- Finishes the front edge of a loose paper shelf and keeps the shelf in place while paper is drawn off it.
- The shelf is 226 mm wide and 4 mm thick, with a square sawn edge. Datum: that edge.
- The shelf rests on round steel pins, 4.95 mm across, that reach in from both sides. When it is home, the front pair is centred 7.5 mm behind the datum, under the part. The middle pair, 128 mm further back, is 0.375 mm higher than the front and rear pairs.
- A ream, 22 N, drags the shelf forward with about 9 N. The shelf must stay, yet come out by hand when empty.
- Each front pin carries up to 17 N through the part.
- Envelopes slide out over it and must not catch.
- Room: 12 mm in front of the datum, 3 mm above the shelf, 5 mm below.
- The buyer presses it on by hand. Dry rooms; 400,000 a year.

One constant section can grip, lock and guide, so this is a black rigid PVC extrusion sawn to 226 mm. It is a U about 7 mm high and 12 mm deep, with a 1 mm wall.

The free mouth is 3.5 mm. The 4 mm shelf spreads it, and the spring force holds the channel on by friction.

The lower leg ends in a saddle of 3 mm radius that sits 1 mm deep over the front pins. To leave, the shelf's front must climb a flank of up to 45 degrees. Under a ream about 6 N rests there, so the climb takes about 6 N, plus friction, against the 9 N drag. Empty, it takes little. The wall between shelf and pin lifts the front by about as much as the raised middle pins need.

The upper leg is bowed, so that its tip presses on the board. The tip is about 0.2 mm thick and runs into a 20 degree ramp, which lets envelopes slide over.

The part in CadQuery (millimetres):

```python
"""Shelf channel. A U that pinches the shelf, whose edge stops on y = 0.

The bowed upper leg presses its bevelled tip onto the board, so that short mail slides over it. The lower leg ends in
a saddle: its back leads the board in, and its hollow sits on the front pins as a detent that keeps the shelf home."""

from math import atan, cos, hypot, radians, sin, sqrt, tan
import cadquery as cq

DEPTH = 298
BAND_T = 1
BACK_T = 3
PIN_ROWS = 3
ROW_SETBACK = 20
SHELF_W, SHELF_SETBACK = 226, 11
SHELF_T, REAR_GAP = 4, 1
CHANNEL_H, CHANNEL_D, CHANNEL_R = 7, 13, 1.5  # height and depth are over the corners before they are rounded
CHANNEL_WALL, CHANNEL_MOUTH = 1, 3.5  # drawn free: the shelf spreads the mouth
LEG_BOW, BEVEL_ANGLE, TIP_R = 0.2, 20, 0.1  # upper leg
SADDLE_R, LIP_ANGLE = 3, 45  # lower leg


def spaced(count, pitch):
    """Evenly spaced places, centred on zero."""
    return [(i - (count - 1) / 2) * pitch for i in range(count)]


PANEL_D = DEPTH - BACK_T - BAND_T
SHELF_D = PANEL_D + BAND_T - SHELF_SETBACK - CHANNEL_R - REAR_GAP
SADDLE_DROP = CHANNEL_MOUTH / 2 + CHANNEL_WALL - SHELF_T / 2  # below the shelf's underside
REAR_Y = PANEL_D / 2
FRONT_Y = -PANEL_D / 2 - BAND_T
ROW_Y = spaced(PIN_ROWS, -FRONT_Y - ROW_SETBACK)
SHELF_Y = REAR_Y - REAR_GAP - SHELF_D

half, pinch_z = CHANNEL_WALL / 2, CHANNEL_MOUTH / 2
web_y, tip_y = half - CHANNEL_R, CHANNEL_D - CHANNEL_R
saddle_y, saddle_z = ROW_Y[0] - SHELF_Y, -pinch_z - CHANNEL_WALL - SADDLE_R
lean = atan((CHANNEL_H - CHANNEL_WALL - SHELF_T - SADDLE_DROP) / (saddle_y - web_y))

# middle line of the lower leg, down to its corner with the web
saddle_r, corner_r = SADDLE_R + half, CHANNEL_R - half
lip = radians(LIP_ANGLE)
leg_y, leg_z = saddle_y - saddle_r * sin(lean), saddle_z + saddle_r * cos(lean)
foot_z = leg_z - (leg_y - web_y) * tan(lean)
setback = corner_r * tan((radians(90) + lean) / 2)

# middle line of the upper leg: an arc about (bow_y, bow_z)
top_z, tip_z = SHELF_T / 2 + half, pinch_z + half
chord = hypot(tip_y - web_y, tip_z - top_z)
normal_y, normal_z = (top_z - tip_z) / chord, (tip_y - web_y) / chord
mid_y, mid_z = (web_y + tip_y) / 2, (top_z + tip_z) / 2
bow_r = (chord**2 / 4 + LEG_BOW**2) / (2 * LEG_BOW)
bow_y, bow_z = mid_y - normal_y * (bow_r - LEG_BOW), mid_z - normal_z * (bow_r - LEG_BOW)

# centre of the corner between the web and the upper leg, and where it meets the leg
bend_y = web_y + corner_r
bend_z = bow_z + sqrt((bow_r - corner_r) ** 2 - (bend_y - bow_y) ** 2)
reach = bow_r / (bow_r - corner_r)
bend_end = (bow_y + (bend_y - bow_y) * reach, bow_z + (bend_z - bow_z) * reach)

channel = (
    cq.Workplane("YZ")
    .moveTo(saddle_y + saddle_r * cos(lip), saddle_z + saddle_r * sin(lip))
    .threePointArc((saddle_y, saddle_z + saddle_r), (leg_y, leg_z))
    .lineTo(web_y + setback * cos(lean), foot_z + setback * sin(lean))
    .tangentArcPoint((web_y, foot_z + setback), relative=False)
    .lineTo(web_y, bend_z)
    .tangentArcPoint(bend_end, relative=False)
    .threePointArc((mid_y + normal_y * LEG_BOW, mid_z + normal_z * LEG_BOW), (tip_y, tip_z))
    .offset2D(half)
    .extrude(SHELF_W / 2, both=True)
)

# the bevel starts at the underside of the upper leg's tip
under = (bow_r - half) / bow_r
bevel = (
    cq.Workplane("YZ", origin=(0, bow_y + (tip_y - bow_y) * under, bow_z + (tip_z - bow_z) * under))
    .transformed(rotate=(0, 0, -BEVEL_ANGLE))
    .center(0, CHANNEL_H / 2)
    .rect(CHANNEL_D, CHANNEL_H)
    .extrude(SHELF_W / 2, both=True)
)

result = channel.cut(bevel).edges(">Y").fillet(TIP_R)
```
